Behind the barrel of a toy's water ram, one small part ties two side plates together and looks after the hose.
- The side plates are 10.8 mm apart and 2.5 mm thick. Each has a slot of 6.9 × 2.8 mm centred on the syringe's axis.
- The syringe's tapered nozzle passes through the part's middle. It is about 4.5 mm across there.
- A soft hose is already stretched over the nozzle and is about 6 mm across at that point, with a wall near 0.77 mm. Elsewhere it is 5 mm across.
- The water reaches 5 bar, and the hose must not creep off.
- The side plates are held shut by other means.
- It is fitted by hand, wet. Two rams per toy make 40,000 a year.

Since something else holds the side plates shut, plain tabs are enough: 6.6 mm wide and 2.3 mm long, with small lead-in corners for wet fingers. The shoulders are 10.8 mm apart.

The hole does the real work. At 5.7 mm it slides loosely over the free 5 mm hose. Drawn up onto the nozzle, it becomes a ferrule: between hole and nozzle there is (5.7 − 4.5) / 2 = 0.6 mm for a wall of 0.77 mm, so the rubbery wall is squeezed by about a fifth. That saves a separate hose clip and centres the nozzle between the plates. How much grip it adds is to be tested.

The plate is 13 mm wide, which leaves 3.6 mm of wood beside the hole one way and 2.5 mm the other. It is laser-cut from 2.5 mm plywood, which holds the hole's size without a second operation.

CAD program (FreeCAD, mm):

```python
"""Cradle cross piece."""

import FreeCAD as App
import Part
from FreeCAD import Vector

PLY = 2.5  # basswood model plywood
TAB_H = 2.3  # ends 0.2 under the side plate's outer face
TAB_LEAD = 0.4
PLAIN_TAB = 6.6
RAM_D = 10.8
CRADLE_W = 13
COLLAR_D = 5.7  # the cross piece is the hose's ferrule: it squeezes the wall on the nozzle by a fifth


def tab(width):
    """A tab on a shoulder that runs along X, pointing to +Y."""
    x = width / 2
    outline = Part.makePolygon([
        Vector(-x, 0, 0),
        Vector(x, 0, 0),
        Vector(x, TAB_H - TAB_LEAD, 0),
        Vector(x - TAB_LEAD, TAB_H, 0),
        Vector(-x + TAB_LEAD, TAB_H, 0),
        Vector(-x, TAB_H - TAB_LEAD, 0),
        Vector(-x, 0, 0),
    ])
    return Part.Face(outline)


def shoulders(gap):
    """Both shoulders of a plate that stands between two sides."""
    return [
        App.Placement(Vector(0, gap / 2, 0), App.Rotation()),
        App.Placement(Vector(0, -gap / 2, 0), App.Rotation(Vector(0, 0, 1), 180)),
    ]


tongue = tab(PLAIN_TAB).extrude(Vector(0, 0, PLY))
cross = Part.makeBox(CRADLE_W, RAM_D, PLY, Vector(-CRADLE_W / 2, -RAM_D / 2, 0))
cross = cross.multiFuse([tongue.transformed(p.toMatrix()) for p in shoulders(RAM_D)])
cross = cross.cut(Part.makeCylinder(COLLAR_D / 2, PLY + 2, Vector(0, 0, -1)))

result = cross.removeSplitter()
Part.show(result)
```
